Each rod of a tabletop foosball game turns and slides in two of these bearings, one in each side panel, 267 mm apart between the panels' inner faces. The rod is 6 mm plated steel. The panel is 9 mm fibreboard with a plain 9 mm hole, whose axis lies 10 mm below the panel's top edge. At the end of each stroke a rubber ring, 10 mm across on the rod, strikes the bearing from inside and can press it outwards with 90 N. During assembly the second panel is lowered over six rod ends at once, from the bearings' inner side. The bearing must stay in its hole for good, indoors and without oil. Yearly need: 600,000.

A dry bearing on chromed steel calls for a slippery, hard-wearing plastic, so I mould it in acetal. The bore is 6.35 mm, because the two holes of a rod sit in separate panels and never line up exactly.

A flange, 16 mm across and 1.5 mm thick, lies on the panel's inner face. The stroke's end blow goes through it into the board: 90 N on about 137 mm² is 0.7 MPa. It also stays inside the 10 mm to the panel's edge.

The sleeve is 9.1 mm for a press fit. Two rings, 9.5 mm across, slope towards the tip and step back towards the flange, so they go in easily and bite against coming out. A 0.8 mm funnel on the flange side catches the rod ends. The mould parts in a plane through the axis, so the sleeve needs no draft.

The model, in CadQuery:

```python
"""Bush. Pressed in from inside up to its flange, and kept by its barbs. The rod runs in a plain bore, and a funnel leads it in."""

import cadquery as cq

SIDE = 9
ROD_D = 6
BUSH_D, BUSH_BORE, FLANGE_D, FLANGE_T = 9, ROD_D + 0.35, 16, 1.5
BUSH_TIGHT, BUSH_LEAD, FUNNEL = 0.1, 1.5, 0.8
BARB, BARB_L, BARB_AT = 0.2, 1.2, (2.5, 5)  # rings that bite into the board

bore, sleeve = BUSH_BORE / 2, (BUSH_D + BUSH_TIGHT) / 2
barbs = [
    point
    for at in reversed(BARB_AT)
    for point in ((sleeve, -at - BARB_L), (sleeve + BARB, -at), (sleeve, -at))
]
bush = (
    cq.Workplane("XZ")
    .polyline([
        (bore, -SIDE), (sleeve - 0.3, -SIDE), (sleeve, BUSH_LEAD - SIDE), *barbs, (sleeve, 0), (FLANGE_D / 2, 0), (FLANGE_D / 2, FLANGE_T),
        (bore + FUNNEL, FLANGE_T), (bore, FLANGE_T - FUNNEL),
    ])
    .close()
    .revolve(360, (0, 0), (0, 1))
    .faces(">Z")
    .edges(cq.selectors.RadiusNthSelector(-1))
    .fillet(0.8)
)

result = bush
```
